An exhaust port in the rear wall of the saw's wet chamber would suck in the spray that the blade throws at it. Put something in front of the port that stops flying drops and lets the air through.

Measure from the port's axis and the wall's wet face. The port is 60 mm across and the wall is upright, of 1.5 mm stainless sheet, in two pieces that are butt-welded 45 mm above the axis. The chamber's floor lies 50 mm below the axis. Spray arrives roughly level and from above, and water also runs down the wall. The cover over the moving table passes 40 mm in front of the wall. Drain openings in the wall begin 70 mm to the right of the axis and must stay free.

The flow area should be no smaller than the port's. The part only bears its own weight, but it is wet with water and silicon slurry all day and gets rinsed daily. One per saw, 120 a year.

The port needs a small roof with a hanging front, and one bent strip gives both. It is 1.5 mm 304, laser-cut, 120 mm wide, welded to the wall by a 14 mm tab along its top and passivated. The tab lies across the wall's joint, so the joint is welded and ground flush first. The tab's top edge and both its ends then get an unbroken seam, or water running down the wall would creep behind it to the port.

From the tab the roof runs 24.5 mm outward and falls 8 mm, so water sheds off the front instead of running back to the port. The front hangs from 30 mm above the axis to 28 mm below it and hides all but the port's lowest 2 mm from level spray. Air has to turn upward behind it, which heavy drops don't follow.

The gap behind the front is 24.5 mm. The opening below is then 120 × 24.5 = 2,940 mm² against the port's 2,830. But the floor lies only 22 mm under the front's edge, which leaves 120 × 22 = 2,640 mm² for air from the front. Each open end adds about 24.5 × 56 = 1,370 mm², so the air has some 5,400 mm² in all. The front stands 26 mm off the wall, 14 mm clear of the moving cover.

The model, in FreeCAD:

```python
"""Mist baffle."""

import math
import FreeCAD as App
import Part
from FreeCAD import Vector

RIGHT = Vector(1, 0, 0)
SHEET = 1.5


def span(size, middle=0):
    return middle - size / 2, middle + size / 2


def strip(line, t, r):
    """The section of a bent sheet: the metal lies left of the line, r is the inside radius."""
    line = [Vector(0, y, z) for y, z in line]
    ways = [(b - a).normalize() for a, b in zip(line, line[1:])]
    lefts = [Vector(0, -w.z, w.y) for w in ways]
    edges = [Part.makeLine(line[k], line[k] + lefts[k] * t) for k in (0, -1)]
    for off in (0, t):
        here = line[0] + lefts[0] * off
        for k, (a, b) in enumerate(zip(ways, ways[1:])):
            turn = math.atan2(a.cross(b).x, a.dot(b))
            side = 1 if turn > 0 else -1
            radius = r + t * (turn > 0)
            back = radius * math.tan(abs(turn) / 2)
            start = line[k + 1] - a * back + lefts[k] * off
            end = line[k + 1] + b * back + lefts[k + 1] * off
            centre = line[k + 1] - a * back + lefts[k] * (side * radius)
            outward = (lefts[k] + lefts[k + 1]).normalize() * -side
            middle = centre + outward * (radius - side * off)
            edges.append(Part.makeLine(here, start))
            edges.append(Part.Arc(start, middle, end).toShape())
            here = end
        edges.append(Part.makeLine(here, line[-1] + lefts[-1] * off))
    return Part.Face(Part.Wire(Part.sortEdges(edges)[0]))


def bent(ends, line, t=SHEET, r=None):
    """A sheet whose bends all run along x."""
    section = strip(line, t, r or t).translated(RIGHT * min(ends))
    return section.extrude(RIGHT * (max(ends) - min(ends)))


sheet = bent(span(120), [(-SHEET, 52), (-SHEET, 38), (-26, 30), (-26, -28)])

result = sheet
Part.show(result)
```
